- Carries the rubber tyre of a small road wheel that runs inside a rubber track.
- The tyre is 150 mm in outside diameter and 36 mm wide. It is cured directly onto this part in a hot mould, whose halves must close on it.
- The hub has a pilot of 51.94 mm and a flange of 76 mm diameter with four M5 threads on a 65 mm circle. Cap screws come from the other side.
- Track lugs pass as little as 2.5 mm beside the tyre, so nothing may stand out past its 36 mm.
- Load: up to 2,453 N radially, when one wheel stands on a stone.
- Wet soil and grit.
- 360 a year.

The part is round and needs a true bore, so it is turned from 6061-T6 bar.

A 6 mm web in the middle has a 52 mm bore for the hub's pilot and four 5.5 mm holes. Between its chamfers the bore bears on 5 mm, so the full load on the pilot is 2,453 / (52 x 5) = 9 MPa.

Both sides are dished to 78 mm at the web. The hub's 76 mm flange fits into one dish, and the screw heads sink into the other, clear of the passing lugs. The dishes open to 82 mm at the mouth.

The tyre's seat is 87 mm in diameter between two lips of 92 mm, each 3 mm wide. The lips back up the bond against side forces, and give the mould's halves metal to close on. The rim is 36 mm wide, the same as the tyre.

The model, in build123d:

```python
"""Rim."""

from math import cos, hypot, pi, radians, sin
from build123d import *

CLEAR = {3: 3.4, 4: 4.5, 5: 5.5, 6: 6.6, 8: 9, 10: 11}  # clearance holes by thread
EDGE = 0.5  # lead-in chamfer
WHEEL_W = 36
HUB_D = 52
RIM_D, RIM_SEAT_D, RIM_LIP, RIM_WEB, RIM_DISH_D, RIM_PCD, RIM_SCREWS = 92, 87, 3, 6, (78, 82), 65, 4


def outline(corners, plane=Plane.XY):
    """A polygon through (u, w) or (u, w, corner radius)."""
    area = sum(a[0] * b[1] - a[1] * b[0] for a, b in zip(corners, corners[1:] + corners[:1]))
    with BuildSketch(plane) as sketch:
        Polygon(*[c[:2] for c in (corners if area > 0 else corners[::-1])], align=None)
        for u, w, radius in (c for c in corners if len(c) > 2):
            fillet(sketch.vertices().sort_by_distance((u, w, 0))[0], radius)
    return sketch.sketch


def chamfered(corners):
    """Corners (r, z) or (r, z, chamfer) as plain points."""
    points = []
    for before, here, after in zip(corners[-1:] + corners, corners, corners[1:] + corners[:1]):
        for other in (before, after) if len(here) > 2 else (here,):
            share = here[2] / hypot(other[0] - here[0], other[1] - here[1]) if len(here) > 2 else 0
            points.append((here[0] + (other[0] - here[0]) * share, here[1] + (other[1] - here[1]) * share))
    return points


def half_section(corners):
    return outline(chamfered(corners), Plane.XZ)


def both_ways(half):
    """A section that is given for z > 0, completed by its mirror image."""
    return half + [(c[0], -c[1], *c[2:]) for c in half[::-1]]


def ring_of(pcd, count, first=0):
    return [(pcd / 2 * cos(radians(first) + 2 * pi * k / count), pcd / 2 * sin(radians(first) + 2 * pi * k / count)) for k in range(count)]


RIM = both_ways([(RIM_SEAT_D / 2, WHEEL_W / 2 - RIM_LIP), (RIM_D / 2, WHEEL_W / 2 - RIM_LIP), (RIM_D / 2, WHEEL_W / 2, 1), (RIM_DISH_D[1] / 2, WHEEL_W / 2, 1),
                 (RIM_DISH_D[0] / 2, RIM_WEB / 2), (HUB_D / 2, RIM_WEB / 2, EDGE)])

with BuildPart() as rim:
    revolve(half_section(RIM), Axis.Z)
    with Locations(ring_of(RIM_PCD, RIM_SCREWS, 45)):
        Hole(CLEAR[5] / 2)

result = rim.part
```
